Each plug of our network cable needs a printed identification label, 200,000 a year. It goes on top of the plug, in a recess 32.1 mm long, 11.6 wide and 0.15 deep with 1 mm corner radii. The surface is nickel-plated metal.

That face slides into a metal cage with about 0.2 mm of clearance each time the plug is used, so nothing may stand above the recess. The label is placed by hand. It has to stay flat and readable for the cable's life, indoors at 0 to 70 °C.

The cage would scrape off anything proud of the surface, so thickness comes first. I use self-adhesive white polyester film, 0.1 thick in total, which lies 0.05 below the rim of the 0.15 recess. Polyester stays flat and takes print better than paper would in warm air.

The label is 26.8 by 10.8. That leaves 0.4 on each side and 5.3 in the length, so it can be placed by hand without riding up on the edge. The corners have a 0.8 radius, because square ones lift first. The outline is a plain rounded rectangle, cut on a steel-rule die.

The part in CadQuery (millimetres):

```python
"""Label."""

import cadquery as cq

LABEL_L = 26.8
LABEL_W = 10.8
LABEL_T = 0.1
LABEL_R = 0.8

result = (
    cq.Workplane("XY")
    .rect(LABEL_L, LABEL_W)
    .extrude(LABEL_T)
    .edges("|Z")
    .fillet(LABEL_R)
)
```
